This part joins a clamp's linkage and its rocking air cylinder to a flat fixture. Measure x forward from the cylinder's pivot and z up from the fixture. The pivot is at z = 54.

The cylinder's cap is 45 mm wide. On each side a journal, 11.9 mm in diameter, runs from 22.5 to 27.5 mm off the centreline and must turn freely in this part. The linkage stands on a foot 44 mm wide, from x = 52 to 101, with its underside at z = 3. Four M6 bolts hold it, at x = 71 and 95, 16.5 mm either side, and go on through the fixture to nuts. Until then the linkage must stay on without nuts.

The cylinder rocks 22 degrees, and its tail comes down to 1.6 mm over the fixture, so keep clear behind. It pushes back with up to 724 N. Annual quantity 6,000.

Two journals and a flat foot make this a channel: a floor with a cheek on each side. It is stamped from 3 mm S235 in a progressive die, which 6,000 a year can carry, and the two pivot holes are reamed in line at 12 mm.

The cheeks stand 24 to 27 mm off the centreline, which leaves 1.5 mm to the cap and 0.5 at the journal's outer end. The floor runs only from x = 51 to 101, under the foot. The cheeks lean back from it to the pivot, so no metal lies under the cylinder's tail.

The 724 N passes 64 mm from the middle of the cheeks' roots, which makes 46 N m. Two cheeks 50 mm long there see some 20 MPa, so mild steel is enough.

The floor's four holes are tapped M6. Three millimetres of thread keep the linkage on in transit; the nuts under the fixture take the working load. Black paint covers the rest. The pivot holes and the threads are plugged for it, since 0.05 mm of paint on a hole's wall would use up the journal's 0.1 mm of play.

CAD program (build123d, mm):

```python
"""Bracket B. A channel with its floor on z = 0, whose cheeks carry the cylinder."""

import math
from types import SimpleNamespace as Sizes
from build123d import *

SLIM = Sizes(square=40, length=18, corner=2, spigot=6, boss_d=25, boss=4, collar_d=28, collar=1.5, pitch=31, port_y=0, chamber=18,
             tie=5, tie_pitch=0.8, tie_d=4.5, tie_hole=5.5, tie_in=9, tie_thread=10, cushion=False)
SC32 = Sizes(square=45, length=28, corner=2, spigot=8, boss_d=28, boss=13, collar_d=0, collar=0, pitch=33, port_y=-3.7, chamber=26,
             tie=6, tie_pitch=1, tie_d=5.4, tie_hole=6.2, tie_in=8, tie_thread=11, cushion=True)
SHORT_PISTON, LONG_PISTON = 16, 26
PIVOT_BUSH = Sizes(hole=12, d=11.9, bore=8.4, flange_d=14, flange=3, length=5)  # 0.5 of side play at each bent cheek
RIVET_6 = Sizes(d=6, head_d=9.5, head=1.5, tail_d=9, tail=1.5, dimple_d=3.6, bush=8)
TIP_8 = Sizes(bolt=8, bolt_l=55, foot_d=17, d=21, neck_d=14, belt=14, height=17, head_at=12)
BRACKET_T, BRACKET_R = 3, 2.5
B = Sizes(name="B", holds=2200, cap=SC32, barrel=92, piston=LONG_PISTON, trunnion=(0, 54), plugs=2, stand=(-24, 37, 65.2, 123.5, 18, 7.5),
          pivot=(86, 16), rise=28.5, tail=26, link=28, lean=31, open=95, t=3, r=2.4, link_r=1.6, rivet=RIVET_6, pin=RIVET_6, pin_l=30, flats=10,
          arm_h=19, arm_r=8.5, belly=(3.5, 22, 36, 43), slot=8.6, neck=39, neck_r=10, neck_slope=22, slot_root=54, arm_l=138, spindle=110, spindle_top=28, tip=TIP_8,
          link_w=14, web=12, web_top=21, lever_w=15, heel_r=4, joggles=(9, 44), slope=24, ear_r=7.5,
          foot=(-34, 15), foot_y=22, fold=(7, 30), guide=37, dimple=(-17, 24), tab=14, bolts=(-15, 9), bolt_y=16.5, bolt=6, bolt_l=25,
          floor=(-35, 15), nose=22, cheek_r=12, cheek_y=24, pivot_l=20)
D = Sizes(name="D", holds=2200, cap=SLIM, barrel=79, piston=SHORT_PISTON, trunnion=(0, 0), plugs=2, stand=(105.5, 36.5, 111, 109, 90, 0),
          pivot=(54, 27), rise=33, tail=27, link=28, lean=20, open=92, t=3, r=2.4, rivet=RIVET_6, pin=RIVET_6, pin_l=30, flats=0,
          arm_h=19, arm_r=8.5, belly=(2.5, 25, 35, 40.5), slot=8.6, neck=36, neck_r=10, neck_slope=22, slot_root=51, arm_l=111, spindle=55, spindle_top=28, tip=TIP_8,
          lever_w=16, rod_leg_w=14, heel_r=7, bell=43, bell_l=62, crotch_r=6, joggles=(6.5, 48), slope=24,
          ear_r=8, ear_step=41, ear_slope=45, waist=(42, 21), waist_r=15, brow=(63.5, 36), brow_r=10, throat_r=9,
          wall=69, foot=(-13, 19), foot_y=22.5, foot_r=3, heel=40, bolts=(-6.5, 12.5), bolt_y=14, bolt=6, bolt_l=45,
          floor=(-13, 19), cheek_end=17, cheek_r=10, cheek_y=25.5, pivot_l=20)


def polar(start, length, angle):
    return start[0] + length * math.cos(math.radians(angle)), start[1] + length * math.sin(math.radians(angle))


def heading(a, b):
    return math.degrees(math.atan2(b[1] - a[1], b[0] - a[0]))


def knee(a, to_a, b, to_b, side):
    """The pin that lies to_a from a and to_b from b, to the left (1) or right (-1) of the line from a to b."""
    span = math.dist(a, b)
    return polar(a, to_a, heading(a, b) + side * math.degrees(math.acos((to_a**2 + span**2 - to_b**2) / (2 * to_a * span))))


def tangent(point, centre, radius, side):
    """Where a line from the point touches the circle."""
    return knee(centre, radius, point, math.sqrt(math.dist(point, centre) ** 2 - radius**2), side)


LOW = (Align.CENTER, Align.CENTER, Align.MIN)


def outline(corners):
    """A closed outline through corners (x, y), or (x, y, radius) where they are rounded."""
    with BuildSketch(mode=Mode.PRIVATE) as sketch:
        turn = sum(a[0] * b[1] - a[1] * b[0] for a, b in zip(corners, [*corners[1:], corners[0]]))
        Polygon(*[c[:2] for c in (corners if turn > 0 else corners[::-1])], align=None)
        for x, y, *radius in corners:
            if radius:
                fillet(sketch.vertices().sort_by_distance((x, y, 0))[0], radius[0])
    return sketch.sketch


def strip(path, t, r):
    """A sheet of thickness t seen on edge: its middle runs along the path, its bends have the inside radius r, or the one that a point (x, y, radius) gives."""
    left, right = [], []
    for k, point in enumerate(path):
        inside = point[2] if len(point) > 2 else r
        come = heading(path[k - 1], point) if k else heading(point, path[1])
        turn = (heading(point, path[k + 1]) - come + 180) % 360 - 180 if k + 1 < len(path) else 0
        for edge, side in ((left, 1), (right, -1)):
            corner = polar(point, t / 2 / math.cos(math.radians(turn / 2)), come + turn / 2 + 90 * side)
            edge.append((*corner, inside if turn * side > 0 else inside + t) if abs(turn) > 0.01 else corner)
    return outline(right + left[::-1])


def bracket_holes(u):
    """The tapped holes in a bracket's floor."""
    return [(x + (0 if u is D else u.pivot[0]), side * u.bolt_y) for x in u.bolts for side in (1, -1)]


def bracket_pivot(u):
    return (0, D.wall + BRACKET_T) if u is D else u.trunnion


u = B

t, y, bend = BRACKET_T, u.cheek_y + BRACKET_T / 2, BRACKET_T + BRACKET_R + 0.5
pivot = bracket_pivot(u)
with BuildPart() as bracket:
    extrude(Plane.YZ * strip([(-y, 2 * pivot[1]), (-y, t / 2), (y, t / 2), (y, 2 * pivot[1])], t, BRACKET_R), 200, both=True)
    with BuildSketch(Plane.XZ):
        if u is D:
            (low, high), end = D.floor, pivot[1] + D.cheek_end
            add(outline([(low, 0), (high, 0), (high, end, D.cheek_r), (low, end, D.cheek_r)]))
        else:
            rear, front = (u.pivot[0] + x for x in u.floor)
            add(outline([(rear, 0), (front, 0), (front, u.nose, 2), tangent((front, u.nose), pivot, u.cheek_r, 1), tangent((rear, bend), pivot, u.cheek_r, -1), (rear, bend)]))
            with Locations(pivot):
                Circle(u.cheek_r)
        with Locations(pivot):
            Circle(PIVOT_BUSH.hole / 2, mode=Mode.SUBTRACT)
    extrude(amount=2 * y, both=True, mode=Mode.INTERSECT)
    with Locations(*bracket_holes(u)):
        Cylinder(u.bolt / 2, t, align=LOW, mode=Mode.SUBTRACT)

result = bracket.part
```
